The upper body of a wide pool-cleaning robot is one cover. It floods with water, so it keeps no pressure, but it stands in the sun between runs and takes knocks. 2,000 a year.

Heights are from the floor, x from the middle along the width.

- Two pump ducts, 66 mm bore, end at height 259 at x = ±96. Each takes a 98 mm round grille, let into the skin, with two screws and four air holes on a 42 mm radius.
- Ends: the side covers' rims stand at x = ±381 up to height 75, then lean in, to ±377.4 at height 106 and ±362.8 at 233. A handle post (16 mm) at height 198, a cable connector (22 mm, at the left end only) at 151 and two screw posts (11.4 mm) at 174, 72 mm either side, pass through. At both ends two small screw posts (6.4 mm), 15 mm above and below the connector's place, reach in to x = ±371.
- An infrared eye looks out at x = ±320, height 135, at diagonally opposite corners.
- Inside, cables reach height 250; floats reach 160 mm from the centre line at height 108.
- The folded handle rests on it.
- Top no higher than 320.

At about 750 × 400 mm and 184 mm deep, this cover would need a very large injection mould for 2,000 a year. Vacuum forming needs one raised tool. ASA stands sun and chlorine, and a 3 mm wall is enough for a cover that floods.

Forming asks for an open shape without undercuts. The section is an arch, 398 mm wide in the middle and narrower toward the rounded ends, which start at x = ±376 and lean in about 1 mm inside the side covers' rims. The crown is at 290 and the rim is trimmed at 106, which clears the cables and the floats.

Two recesses, 105 mm across at the floor with sides leaning 10°, sink the grilles. Their undersides rest on the ducts at 259, so the grille screws can hold the shell down there as well. The outlets are cut to 68 mm, 2 mm over the duct's bore, so the shell bears on the duct's 72 mm rim. The end holes are wide, 16 mm for an 11.4 mm post, because a formed sheet varies more than a moulding.

The air holes in the recesses lie at 259, but the roof inside rises to 287 in the middle and to 269 near the ends. With those holes alone, nearly half a litre of air would stay there, about 4.5 N of lift. Three more 4.5 mm holes along the centre line, at the high points x = 0 and x = ±330, let nearly all of it out. About 10 ml stays just outboard of each recess, 0.2 N in all.

The part in build123d (millimetres):

```python
"""Shell."""

import functools
import math
from build123d import *

LENGTH = 400
HEIGHT = 290
WALL = 3  # of the formed shell
DRAFT = 0.6
RIM_Z = 106
SHELL_END_X = 376
SHELL_ARCH = (0.76, 0.8)  # how upright its flanks are, and how high they stay so
CREASE = (0, 0, LENGTH / 2 - 1, HEIGHT)
STEP = [(249, 168, 165, 275), (256, 175, 164, 274), (259, 180, 151, 260), (269, 190, 152, 261)]  # control arches of the step
SHOULDER = [(353, 324, 169, 272), (SHELL_END_X, 357.5, 173, 275), (SHELL_END_X, 360.4, 149, 248)]  # and of the round end
PUMP_X = 96
RECESS_D, RECESS_Z, RECESS_DRAFT, RECESS_BLEND = 105, 262, 10, 3
SHELL_OUTLET_D = 68
GRILLE_HOLE = 4.5
GRILLE_SCREW_R = 42
GRILLE_SCREW_ANGLE = -40
EYE_X = 320
EYE_Z = 135
EYE_D = 15
SIDE_SCREW_Y, SIDE_SCREW_Z = 72, 174
CABLE_Z = 151
PIVOT_Z = 198
UP = (Align.CENTER, Align.CENTER, Align.MIN)
CUT = Mode.SUBTRACT


def tan(degrees):
    return math.tan(math.radians(degrees))


def polar(r, degrees):
    return r * math.cos(math.radians(degrees)), r * math.sin(math.radians(degrees))


def peg(d, z0, z1, draft=DRAFT, mode=Mode.ADD):
    """A round boss or hole at the current locations, d across at z0 and smaller toward z1."""
    less = abs(z1 - z0) * tan(draft)
    with Locations((0, 0, min(z0, z1))):
        if less:
            Cone(*(d / 2, d / 2 - less)[:: 1 if z1 > z0 else -1], abs(z1 - z0), align=UP, mode=mode)
        else:
            Cylinder(d / 2, abs(z1 - z0), align=UP, mode=mode)


def bore(d, z0, z1):
    peg(d, z0, z1, 0, CUT)


def arch_poles(shape):
    """Poles of an arch from (-1, 0) over (0, 1) to (1, 0)."""
    a, b = shape
    return [(-1, 0), (-a, b), (0, (16 - 8 * b) / 6), (a, b), (1, 0)]


def bezier(controls, t):
    while len(controls) > 1:
        controls = [tuple(u + (v - u) * t for u, v in zip(p, q)) for p, q in zip(controls, controls[1:])]
    return controls[0]


def shell_arch(row, drop):
    """A section of the shell; its legs run on by drop below the rim."""
    x0, x1, w, top = row
    poles = [Vector(x0 + (x1 - x0) * h, w * u, RIM_Z + (top - RIM_Z) * h) for u, h in arch_poles(SHELL_ARCH)]
    feet = [p + (p - q) * (drop / (q.Z - p.Z)) for p, q in ((poles[-1], poles[-2]), (poles[0], poles[1]))]
    legs = Wire.make_polygon([poles[-1], *feet, poles[0]] if drop else [poles[-1], poles[0]], close=False)
    return Face(Wire([Edge.make_bezier(*poles), *legs.edges()]))


def shell_rows(wall):
    """The arches of one half, wall inside the skin."""

    def inside(row, along, across):
        return row[0] - wall * along, row[1] - wall * along, row[2] - wall * across * 1.1, row[3] - wall * across * 1.03

    step = [inside(row, along, 1) for row, along in zip(STEP, (0.1, 0.6, 0.6, 0))]
    shoulder = [inside(row, *way) for row, way in zip(SHOULDER, ((-0.1, 1), (1, 1.05), (1, 0)))]
    return inside(CREASE, 0, 1), [bezier(step, k / 6) for k in range(7)], [bezier(shoulder, k / 6) for k in range(7)]


@functools.cache
def shell_body(wall=0, drop=0):
    """The shell as a solid, or with wall the room inside it."""
    crease, step, shoulder = shell_rows(wall)
    with BuildPart() as half:
        for rows in ([crease, step[0]], step, [step[-1], shoulder[0]], shoulder):
            loft([shell_arch(row, drop) for row in rows], ruled=len(rows) == 2)
        floor, r = RECESS_Z - wall, RECESS_D / 2 + wall * tan(45 - RECESS_DRAFT / 2)
        with Locations((PUMP_X, 0, floor)):  # outlet recess
            Cone(r, r + 40 * tan(RECESS_DRAFT), 40, align=UP, mode=CUT)
        lip = [e for e in half.faces().filter_by(GeomType.CONE)[0].edges() if e.bounding_box().min.Z > floor + 0.5]
        fillet(lip, RECESS_BLEND + WALL - wall - 1.5)
        fillet(half.edges().filter_by(GeomType.CIRCLE).filter_by_position(Axis.Z, floor - 0.1, floor + 0.1), 1.5 + wall)
        mirror(about=Plane.YZ)
    return half.part


@functools.cache
def eye_place():
    """On the shell's skin at the front infrared eye, z pointing out."""
    spot, normal = min(shell_body().find_intersection_points(Axis((EYE_X, 0, EYE_Z), (0, -1, 0))), key=lambda hit: hit[0].Y)
    return Plane(spot, z_dir=normal).location


END_HOLES = [(0, PIVOT_Z, 22), (0, CABLE_Z, 38), (-SIDE_SCREW_Y, SIDE_SCREW_Z, 16), (SIDE_SCREW_Y, SIDE_SCREW_Z, 16)]  # y, z, d
GRILLE_SCREWS = [polar(GRILLE_SCREW_R, GRILLE_SCREW_ANGLE + turn) for turn in (0, 180)]
AIR_VENT_ANGLES = [GRILLE_SCREW_ANGLE + turn for turn in (60, 120, 240, 300)]  # the air below the recess floors leaves through the grilles
RECESS_HOLES = GRILLE_SCREWS + [polar(GRILLE_SCREW_R, angle) for angle in AIR_VENT_ANGLES]
ROOF_VENT_XS = (-330, 0, 330)  # the air above them leaves at the roof's high points

with BuildPart() as shell:
    add(shell_body())
    add(shell_body(WALL), mode=CUT)
    for half in (Rot(), Rot(0, 0, 180)):
        with Locations(half * Pos(PUMP_X, 0, RECESS_Z)):
            bore(SHELL_OUTLET_D, -WALL - 1, 1)
            with Locations(*RECESS_HOLES):
                bore(GRILLE_HOLE, -WALL - 1, 1)
        for y, z, d in END_HOLES:
            with Locations(half * Pos(SHELL_END_X, y, z) * Rot(0, 90, 0)):
                bore(d, -22, 0)
        with Locations(half * eye_place()):
            bore(EYE_D, -WALL - 2, 2)
    with Locations(*[(x, 0, HEIGHT) for x in ROOF_VENT_XS]):
        bore(GRILLE_HOLE, -25, 1)  # deep enough for the lower roof near the ends

result = shell.part
```
